A 20 mm square stepper motor needs its front end piece. It holds the front bearing, closes the stator and mounts the motor. Datum: the stator's front face and axis.

- Stator: 20 mm square, bore 11 H7. The rotor starts 1.25 mm behind the face and turns in it with a 0.06 mm gap, so the bearing must be true to this bore within about 0.02 mm. Windings stand 1.1 mm out of the face, between radii of 5.7 and 8.8 mm.
- Bearing 684 (4 × 9 × 4 mm, inner ring 5.6 mm): front face 6 mm ahead. Its outer ring pushes forward with up to 110 N.
- Mounting bracket: flat face 6 mm ahead, with a 16 H7 recess 1.6 mm deep. Four M2 screws on a 15.4 mm square enter 2.5 mm from there.
- Four M2 tie screws on the same square enter 2.4 mm from the stator's side.
- A 5 mm screw comes in along the axis from the front, and its shoulder stops on the bearing's inner ring.

Make 500 a year, for indoor use.

Concentricity decides this part. The bearing's 9 H6 seat is bored inside a boss, 11 k6 across, that enters the stator's bore by 0.8 mm. Boss and seat are both turned from the stator's side in one setting and held true to each other within 0.005 mm, so the square outline has no part in centring the rotor. Both should be gauged on every piece.

The fits are this close because their play adds up. At their limits the boss sits (11.018 − 11.001) / 2 = 0.0085 mm off the stator's axis, the seat 0.0025 mm off the boss and the bearing (9.009 − 8.992) / 2 = 0.0085 mm off its seat: 0.0195 mm in all, within the 0.02 mm asked for the bearing, which leaves 0.04 mm of the rotor's gap. A boss of 10.99 js7 and a 9 H7 seat, held to 0.02 mm, would let the bearing stand 0.0185 + 0.01 + 0.0115 = 0.04 mm off and leave only 0.02 mm of the gap. At its tightest the boss is a light press in the stator, 0.012 mm over the bore, and squeezes the mouth of the seat, so the bearing goes in before the stator.

I mill and turn it from 6061-T6 and mask the fits when it is anodised. The body is 6 mm thick. A pilot, 15.98 mm across and 1.5 mm long, centres it in the bracket. The lip that stops the bearing is inside this pilot: 1.5 mm thick, with a 7.6 mm hole that clears the inner ring. At 110 N its shear stress is 110 / (π × 9 × 1.5) = 2.6 MPa.

Round the boss, a pocket 17.8 mm across and 2.5 mm deep takes the windings and leaves 1.1 mm of outer wall. The four corner holes are tapped M2 right through and serve both sets of screws.

CAD program (OpenSCAD, mm):

```openscad
// Front bell.

$fn = 96;
eps = 0.01;

WIDTH = 20;
EDGE = 0.2;  // edge break
LEAD_IN = 0.3;
CORNER_R = 2;
M2 = 2;
BASE_L = 139;
FRONT_BELL_L = 6;
STACK_Y = BASE_L + FRONT_BELL_L;
MOTOR_HOLES = 15.4;
PILOT_D = 16;
PILOT_H = 1.5;
SPIGOT_PLAY = 0.02;
STATOR_BORE = 11;
BOSS_D = STATOR_BORE;  // boss k6, true to the bearing seat within 0.005
SPIGOT_H = 0.8;
POCKET_D = 17.8;
FRONT_POCKET_DEPTH = 2.5;
MOTOR_BEARING = [4, 9, 4, 5.6];  // 684ZZ
FRONT_LIP_D = 7.6;
FRONT_BEARING_Y = BASE_L;
FRONT_SEAT_DEPTH = STACK_Y - FRONT_BEARING_Y;

// A solid of revolution about Z from [radius, z] corners.
module turned(profile) {
    rotate_extrude() polygon(profile);
}

// The room of a flat-bottomed bore with a lead-in, down from z = 0.
module seat(d, depth, lead_in = LEAD_IN) {
    turned([
        [0, eps], [d / 2 + lead_in, eps], [d / 2 + lead_in, 0],
        [d / 2, -lead_in], [d / 2, -depth], [0, -depth]
    ]);
}

// A cylinder up from z = 0 with its top edge chamfered.
module chamfered_cylinder(d, h, c) {
    turned([[0, 0], [d / 2, 0], [d / 2, h - c], [d / 2 - c, h], [0, h]]);
}

module rounded_square(width, r) {
    offset(r = r) square(width - 2 * r, center = true);
}

// A rounded square block with its top and bottom edges chamfered.
module block(length) {
    hull() {
        linear_extrude(length)
            rounded_square(WIDTH - 2 * EDGE, CORNER_R - EDGE);
        translate([0, 0, EDGE])
            linear_extrude(length - 2 * EDGE)
                rounded_square(WIDTH, CORNER_R);
    }
}

// An end bell from its stator face at z = 0, before boring.
// The bearing boss enters the stator's bore and centres it.
module bell_blank(length, pocket_depth) {
    difference() {
        block(length);
        translate([0, 0, -eps])
            cylinder(d = POCKET_D, h = pocket_depth + eps);
    }
    translate([0, 0, pocket_depth + eps])
        mirror([0, 0, 1])
            chamfered_cylinder(BOSS_D, SPIGOT_H + pocket_depth + eps, EDGE);
}

difference() {
    union() {
        bell_blank(FRONT_BELL_L, FRONT_POCKET_DEPTH);
        translate([0, 0, FRONT_BELL_L - eps])
            chamfered_cylinder(PILOT_D - SPIGOT_PLAY, PILOT_H + eps, LEAD_IN);  // NEMA 8 pilot
    }

    translate([0, 0, -SPIGOT_H])
        mirror([0, 0, 1])
            seat(MOTOR_BEARING[1], SPIGOT_H + FRONT_SEAT_DEPTH);  // H6, for a 684 bearing; turned in one setting with the boss

    translate([0, 0, -SPIGOT_H - eps])
        cylinder(d = FRONT_LIP_D, h = SPIGOT_H + FRONT_BELL_L + PILOT_H + 2 * eps);

    // tapped through: motor screws from the front, tie screws from the rear
    for (x = [-1, 1], y = [-1, 1])
        translate([x * MOTOR_HOLES / 2, y * MOTOR_HOLES / 2, -eps])
            cylinder(d = M2, h = FRONT_BELL_L + 2 * eps);
}
```
